Inside each boot of a toy robot are a driven wheel, a free roller and a gearbox. This part is the left boot's outer half; it closes over them and carries half the bearings.

Datum: y backward from the hip's axis, z up from the floor, u outward from the boot's seam (mm).

- Axle at (7, 13): 2.5 across, ending at u = 17. The gearbox fills the space there out to u = 14.0. The wheel is 26 across and 8 wide, centred on the seam.
- Roller at (-51, 6.5): 13 across, 9 wide, with 3 mm stubs to u = 9.
- The gearbox has a lug with a 3.2 hole at (-48.9, 20.9), from u = 6.3 to 7.7. On the same axis the inner half has a post, 5.2 across with a 3.2 hole, which reaches across the seam to u = 6.2.
- Two links, outer faces at u = -4.4 and -3.0, turn on 3 × 12 dowels at (-0.2, 35.3) and (-16.5, 35.3).
- Ankle post at (-9, 29.5), about 7.7 across.
- The inner half has 2.6 holes at (-49, 32.5) and (11, 30.5).
- Trim plates straddle the toe's seam at (-65.6, 30) and (-68.7, 12).
- 22 N on the wheel when a child leans on the boot; 112 rpm.
- 100,000 a year.

Everything in the boot is laid into one half and covered by the other, so this half's bosses all point toward the seam and pull straight. It is injection-moulded ABS with a 1.8 mm wall.

The axle runs in a plain greased bore of 2.7 mm, starting at u = 14.2, just clear of the gearbox. About 10 N of the 22 N comes to this side. On 2.2 mm of useful length that is 10 / (2.5 × 2.2) = 1.8 MPa, so no bought bearing is needed.

A 3 mm peg passes through the gearbox's lug and 2.9 mm into the inner half's post. That post and the one behind the peg each stand 0.1 mm from the lug, so closing the boot fixes the gearbox without another screw.

The link posts reach across the seam to 0.2 mm from each link and hold the dowels. Windows in the sole make room for wheel, roller and gearbox. The sole is 1.8 mm above the floor, and a skid at the heel, 0.6 mm up, catches the robot when it leans back.

The part in FreeCAD (millimetres):

```python
"""Left foot outer. X is the datum's y (backward), Y its z (up) and Z its u (outward from the seam)."""

import math
import FreeCAD as App
import Part
from FreeCAD import Vector

LIMB_WALL = 1.8
SHELL_DRAFT, RIB_DRAFT, PIN_DRAFT, STRAIGHT_PIN = 2.0, 0.6, 0.55, 5.9
PLAY = 0.2
BOSS_D, PILOT_D, WELL_D = 4.8, 1.8, 7.6
TAB_W, TAB_T, TAB_L = 6.0, 1.4, 1.5  # tabs of the trim
HIP = (0, 111)
ANKLE = (-9, 29.5)
LINK_OFFSETS = (7.8, -8.5)
LINK_LEVEL = 109.3
LINK_DROP = (-8, -74)
LINK_PINS = [(HIP[0] + offset, LINK_LEVEL) for offset in LINK_OFFSETS]
ANKLE_PINS = [(y + LINK_DROP[0], z + LINK_DROP[1]) for y, z in LINK_PINS]
SOLE_Z, HEEL_SKID = 1.8, (21.4, 23.2, 0.6, 6)  # the skid: from, to, height above the floor, half width
# A row is (station, rim from, rim to, height above the seam, depth below it, fullness at each rim, place of the crown).
FOOT_ROWS = (
    (-68, SOLE_Z, 39, 24.5, 24.5, 3.2, 2.5, 0.45),
    (-48, SOLE_Z, 40, 24.5, 24.5, 3.5, 2.7, 0.42),
    (-36, SOLE_Z, 39, 24.2, 24.2, 4.2, 3.2, 0.36),
    (-23, SOLE_Z, 41, 21.5, 21.5, 5, 4.3, 0.27),
    (-12, SOLE_Z, 46, 21.3, 21.3, 5, 4.6, 0.24),
    (1, SOLE_Z, 45, 21.3, 21.3, 5, 4.6, 0.24),
    (14, SOLE_Z, 36, 21.2, 21.2, 5, 4.2, 0.28),
    (24, SOLE_Z, 33, 21, 21, 5, 3.8, 0.32),
)
# An end is (length over which it closes, fullness, corner radius at each rim).
FOOT_START, FOOT_END, FOOT_STEP = (24, 2.5, 11, 21), (9, 2.5, 5, 9), 4
PIN_D = 3
LINK_T = 1.2
KNEE_LINK_U = -4.2
ANKLE_LINK_US = (KNEE_LINK_U - LINK_T - PLAY, KNEE_LINK_U)  # the rear one lies further in, under another link that runs to the knee
LINK_POST_D = 6
LINK_DOWEL = (PIN_D, 12)
FOOT_SCREWS = ((-49, 32.5), (11, 30.5))
FOOT_MOUTH = ((-23, 50), (-20, 39.5, 2), (6, 39.5, 2), (9, 50))

# A red plate that lies across a seam: its middle (y, z), how far it looks up, half its outline, and the depth of its tabs.
UPPER_TOE_PLATE = ((-65.6, 30), 32, ((0, -6.5), (11.5, -6.3, 1.2), (10.5, 6.3, 1.2), (0, 6.5)), 4.4)
LOWER_TOE_PLATE = ((-68.7, 12), -10, ((0, -4.6), (11, -4.4, 1.2), (11.5, 4.4, 1.2), (0, 4.6)), 4.2)
TYRE_D = 26
TYRE_W = 8
AXLE, TRAIN_ANGLE = (7, TYRE_D / 2), 172
AXLE_D = 2.5
AXLE_ENDS = (-15, 17)
MOTOR_FACE = 6.3
CASE_FLOOR = 7.7
CASE_T = 1.2
COVER_ROOM = (12.8, 17.3)
CASE_MOUNT = (56.5, 0)
ROLLER_D, ROLLER_W, ROLLER_Y, ROLLER_STUB = 13, 9, -51, 3


def sin(degrees):
    return math.sin(math.radians(degrees))


def cos(degrees):
    return math.cos(math.radians(degrees))


def tan(degrees):
    return math.tan(math.radians(degrees))


def last_at(values, value):
    """The index of the last of some rising values that isn't above value."""
    return sum(v <= value for v in values) - 1


def row_at(rows, station):
    """The row at a station, on curves that pass through the given rows and never overshoot them."""
    k = min(max(last_at([r[0] for r in rows], station), 0), len(rows) - 2)
    span = rows[k + 1][0] - rows[k][0]
    t = min(max((station - rows[k][0]) / span, 0), 1)

    def rate(i, j):
        i = min(max(i, 0), len(rows) - 2)
        return (rows[i + 1][j] - rows[i][j]) / (rows[i + 1][0] - rows[i][0])

    def slope(i, j):
        a, b = rate(i - 1, j), rate(i, j)
        return 2 * a * b / (a + b) * span if a * b > 0 else 0

    return [(1 - t) ** 2 * ((1 + 2 * t) * rows[k][j] + t * slope(k, j)) + t * t * ((3 - 2 * t) * rows[k + 1][j] + (t - 1) * slope(k + 1, j)) for j in range(1, 8)]


def hull(inset=0.0, seam=0.0):
    """The half of the foot above its seam, smaller all round by inset, and reaching past the seam by seam."""
    first, last, under = FOOT_ROWS[0][0] + inset, FOOT_ROWS[-1][0] - inset, 2.0

    def profile(station):
        near = [(row_at(FOOT_ROWS, station + inset * sin(a)), inset * cos(a)) for a in range(-60, 61, 15)]
        low, high = max(r[0] + d for r, d in near), min(r[1] - d for r, d in near)
        height = min(r[2] - d for r, d in near) + under
        for gap, (length, full, *corners) in ((station - first, FOOT_START), (last - station, FOOT_END)):
            height *= (1 - max(1 - max(gap, 0) / (length - inset), 0) ** full) ** (1 / full)
            cut = [r - math.sqrt(max(r * r - max(r - gap, 0) ** 2, 0)) for r in (max(c - inset, 1) for c in corners)]
            low, high = low + cut[0], high - cut[1]
        return station, low, high, max(height, 0.3)

    def section(station, low, high, height):
        *fullness, crown = row_at(FOOT_ROWS, station)[4:]
        crown = low + crown * (high - low)
        points = []
        for rim, full, turns in zip((low, high), fullness, (range(6), range(6, -1, -1))):
            k = (8 * 0.5 ** (1 / full) - 4) / 3
            for t in (i / 6 for i in turns):
                out, up = ((1 - u) ** 3 + 3 * u * (1 - u) ** 2 + 3 * k * u * u * (1 - u) for u in (t, 1 - t))
                z = height * up - under
                lean = tan(SHELL_DRAFT) * z
                a = crown + (rim - crown - math.copysign(lean, rim - crown)) * out
                s = station - lean * (2 * station - first - last) / (last - first)
                points.append(Vector(s, a, z))
        curve = Part.BSplineCurve()
        curve.interpolate(Points=points, Parameters=[float(i) for i in range(13)])
        return Part.Wire([curve.toShape()])

    eased = [(1 - cos(180 * (1 - cos(180 * k / 240)) / 2)) / 2 for k in range(241)]
    fine = [profile(first + (last - first) * t) for t in eased]
    run = [0]
    for a, b in zip(fine, fine[1:]):
        run.append(run[-1] + math.hypot(b[0] - a[0], max(abs(v - u) for u, v in zip(a[1:], b[1:]))))
    count = round(run[-1] / FOOT_STEP)
    sections = []
    for reach in (run[-1] * k / count for k in range(count + 1)):
        i = min(last_at(run, reach), len(run) - 2)
        t = (reach - run[i]) / (run[i + 1] - run[i])
        sections.append(section(*(u + (v - u) * t for u, v in zip(fine[i], fine[i + 1]))))
    skin = Part.makeLoft(sections, False, False, False, 8).Faces[0]
    # the skin parts a block into what lies under it and the larger rest
    pieces = block(-80, 40, -10, 60, -seam, 40).generalFuse([skin])[0]
    return min(pieces.Solids, key=lambda solid: solid.Volume)


def outline(corners, grow=0.0, z=0.0):
    """A closed wire through corners (x, y) or (x, y, radius), larger all round by grow."""
    points = [Vector(c[0], c[1], z) for c in corners]
    hand = math.copysign(1, sum(a.x * b.y - a.y * b.x for a, b in zip(points, points[1:] + points[:1])))
    bends = []
    for before, here, after, corner in zip(points[-1:] + points[:-1], points, points[1:] + points[:1], corners):
        come, go = here - before, after - here
        come.normalize()
        go.normalize()
        turn = math.atan2(come.cross(go).z, come.dot(go))
        here = here + (come + go).cross(Vector(0, 0, hand)) * (grow / (1 + come.dot(go)))
        radius = max(corner[2] + grow * hand * math.copysign(1, turn), 0.2) if corner[2:] and corner[2] else 0
        lead = radius * math.tan(abs(turn) / 2)
        inward = go - come
        inward.normalize()
        bends.append((here - come * lead, here + inward * (radius * (1 / math.cos(turn / 2) - 1)), here + go * lead, radius))
    edges = []
    for (begin, middle, finish, radius), following in zip(bends, bends[1:] + bends[:1]):
        if radius:
            edges.append(Part.Arc(begin, middle, finish).toShape())
        edges.append(Part.LineSegment(finish, following[0]).toShape())
    return Part.Wire(edges)


def prism(corners, tip, root, draft=RIB_DRAFT, grow=0.0, at=None):
    """An outline drawn along Z. It has its size at the level at (else at its tip), and widens toward its root."""
    slope, at = tan(draft) * math.copysign(1, root - tip), tip if at is None else at
    if not draft:
        return Part.Face(outline(corners, grow, tip)).extrude(Vector(0, 0, root - tip))
    return Part.makeLoft([outline(corners, grow + slope * (z - at), z) for z in (tip, root)], True, True)


def post(place, d, tip, root, draft=RIB_DRAFT):
    """A round boss or core pin along Z: d across at its tip, wider toward its root."""
    length = root - tip
    return turned([(0, 0), (d / 2, 0), (d / 2 + length * tan(draft), length), (0, length)], place, tip)


def block(x0, x1, y0, y1, z0, z1):
    return Part.makeBox(abs(x1 - x0), abs(y1 - y0), abs(z1 - z0), Vector(min(x0, x1), min(y0, y1), min(z0, z1)))


def rect(x0, x1, y0, y1, radius=0):
    return [(x0, y0, radius), (x1, y0, radius), (x1, y1, radius), (x0, y1, radius)]


def both(half):
    """A whole outline from its +X half."""
    return [*half, *((-c[0], *c[1:]) for c in reversed(half) if c[0])]


def turned(profile, place, level):
    """A profile of (radius, height) turned about the upright axis through a place, with its heights from level."""
    points = [Vector(place[0] + 0.6 * r, place[1] + 0.8 * r, level + z) for r, z in profile]
    section = Part.Face(Part.makePolygon(points + points[:1]))
    return section.revolve(Vector(place[0], place[1], level), Vector(0, 0, 1), 360)


def hole(place, d, mouth, bottom, lead=0.35, tapered=False):
    """A cored hole along Z with a lead-in at its mouth; a deep one always narrows toward its bottom."""
    depth = bottom - mouth
    taper = depth * tan(PIN_DRAFT) if tapered or depth > STRAIGHT_PIN else 0
    return turned([(0, -0.1), (d / 2 + lead + 0.1, -0.1), (d / 2, lead), (d / 2 - taper, depth), (0, depth)], place, mouth)


def peg(place, d, tip, root, lead=0.35):
    """A peg along Z, d across, with a lead-in at its tip."""
    length = root - tip
    return turned([(0, 0), (d / 2 - lead, 0), (d / 2, lead), (d / 2, length), (0, length)], place, tip)


def keepers(seat, half_height, depth):
    """The blocks in a half shell that take a trim plate's tabs; the seat's X is the shell's pull."""
    frame = seat * App.Placement(Vector(), App.Rotation(Vector(0, 1, 0), Vector(0, 0, 1), Vector(1, 0, 0), "ZXY"))
    return [
        prism(rect(way * (half_height + 0.3), way * (half_height + TAB_L + 1.3), -depth - TAB_T - 1.5, 3), -1, 25).transformed(frame.toMatrix())
        for way in (1, -1)
    ]


def tab_slots(seat, half_height, depth):
    gap = 0.1
    reaches = ((TAB_L + gap, -depth + gap), (2 * gap, -depth + min(depth - 1.6, 4.2) + gap))
    return [
        block(-1, TAB_W / 2 + gap, way * (half_height - 1), way * (half_height + out), -depth - TAB_T - gap, top).transformed(seat.toMatrix())
        for way in (1, -1)
        for out, top in reaches
    ]


ROLLER = (ROLLER_Y, ROLLER_D / 2)


def on_train(along, above=0.0):
    """A place in the gearbox, from the axle toward the motor."""
    return (AXLE[0] + along * cos(TRAIN_ANGLE) + above * sin(TRAIN_ANGLE), AXLE[1] + along * sin(TRAIN_ANGLE) - above * cos(TRAIN_ANGLE))


def inlay_seat(centre, tilt, side=1):
    x_dir, z_dir = Vector(0, 0, side), Vector(-cos(tilt), sin(tilt), 0)
    return App.Placement(Vector(*centre, 0), App.Rotation(x_dir, z_dir.cross(x_dir), z_dir, "ZXY"))


def inlay_window(inlay):
    """The notch that takes a plate, and the slots for its tabs."""
    centre, tilt, half, tab = inlay
    window = prism(both(half), 4, -tab - TAB_T - 1.5, 0, grow=0.15).transformed(inlay_seat(centre, tilt, -1).toMatrix())
    return [window, *tab_slots(inlay_seat(centre, tilt), half[-1][1], tab)]


def inlay_keepers(inlay):
    centre, tilt, half, tab = inlay
    return keepers(inlay_seat(centre, tilt), half[-1][1], tab)


def post_face(link_u):
    return link_u + LINK_T + PLAY


def link_post(place, link_u):
    """A link's lower pivot is a steel dowel, which stands in one of these on each half."""
    return post(place, LINK_POST_D, post_face(link_u), 30, 1.2)


def dowel_seat(place, link_u, bottom):
    """The bore narrows to the dowel's size at a step, on which its end stops; beyond it the post is cored."""
    step = link_u + LINK_T / 2 + LINK_DOWEL[1] / 2 + 0.1
    return [
        hole(place, LINK_DOWEL[0] + 0.1, post_face(link_u), step, 0.3, tapered=True),
        hole(place, LINK_DOWEL[0] - 0.6, step - 0.5, bottom, 0.05, tapered=True),
    ]


def foot_cuts():
    cavity = [prism(FOOT_MOUTH, -1, 30, 1, at=0), post(ANKLE, WELL_D + 0.4, 12, 30, 0)]
    windows = [
        prism(rect(y - half, y + half, -2, 4.6), width, -1, 1)
        for y, half, width in ((AXLE[0], 10.6, TYRE_W / 2 + 2.2), (ROLLER_Y, 6.8, ROLLER_W / 2 + 0.5))
    ]
    # the gearbox reaches into the sole
    windows.append(prism(rect(AXLE[0] - 13, AXLE[0] + 6, -2, 5), COVER_ROOM[0] + CASE_T + PLAY, -1, 1))
    return cavity, [*windows, *inlay_window(UPPER_TOE_PLATE), *inlay_window(LOWER_TOE_PLATE)]


def make_left_foot_outer():
    """Bearings for axle and roller, a mount for the gearbox, and the ankle links' pivots."""
    mount, roller_face = on_train(*CASE_MOUNT), ROLLER_W / 2 + 0.6
    axle_face = COVER_ROOM[0] + CASE_T + PLAY
    pivots = list(zip(ANKLE_PINS, ANKLE_LINK_US))
    fittings = [
        post(AXLE, AXLE_D + 3, axle_face, 30),
        prism([(ROLLER_Y - 2.8, -2), (ROLLER_Y + 2.8, -2), (ROLLER_Y + 2.8, ROLLER[1] + 2.8, 2.7), (ROLLER_Y - 2.8, ROLLER[1] + 2.8, 2.7)], roller_face, 30),
        post(mount, 4.6, CASE_FLOOR + 0.1, 30),
        *(link_post(*pivot) for pivot in pivots),
        *(post(place, BOSS_D, -1, 45) for place in FOOT_SCREWS),
        *inlay_keepers(UPPER_TOE_PLATE),
        *inlay_keepers(LOWER_TOE_PLATE),
    ]

    # the link posts stand across the seam: there is stock for them below it, which the hollow clears around them
    stock = [Part.makeCylinder(4, 6, Vector(*place, -5)) for place in ANKLE_PINS]
    clearance = [Part.makeCylinder(4.5, 7, Vector(*place, -6)) for place in ANKLE_PINS]
    skid = prism(rect(*HEEL_SKID[:3], 6.5, 0.7), HEEL_SKID[3], 0, at=0)  # the robot leans back on this, and doesn't tip
    shell = hull().fuse([skid, *stock]).removeSplitter()
    hollow = hull(LIMB_WALL, 0.5).fuse(clearance).removeSplitter().cut(fittings)
    shell = shell.cut(hollow)
    for cuts in foot_cuts():
        shell = shell.cut(cuts)

    shell = shell.fuse(peg(mount, PIN_D, MOTOR_FACE - 3, CASE_FLOOR + 1))
    bores = [hole(AXLE, AXLE_D + PLAY, axle_face, AXLE_ENDS[1] + 0.3), hole(ROLLER, ROLLER_STUB + PLAY, roller_face, 14)]
    bores += [bore for pivot in pivots for bore in dowel_seat(*pivot, 14.5)]
    bores += [hole(place, PILOT_D, 0, 12.5) for place in FOOT_SCREWS]
    return shell.cut(bores).removeSplitter()


result = make_left_foot_outer()
Part.show(result)
```
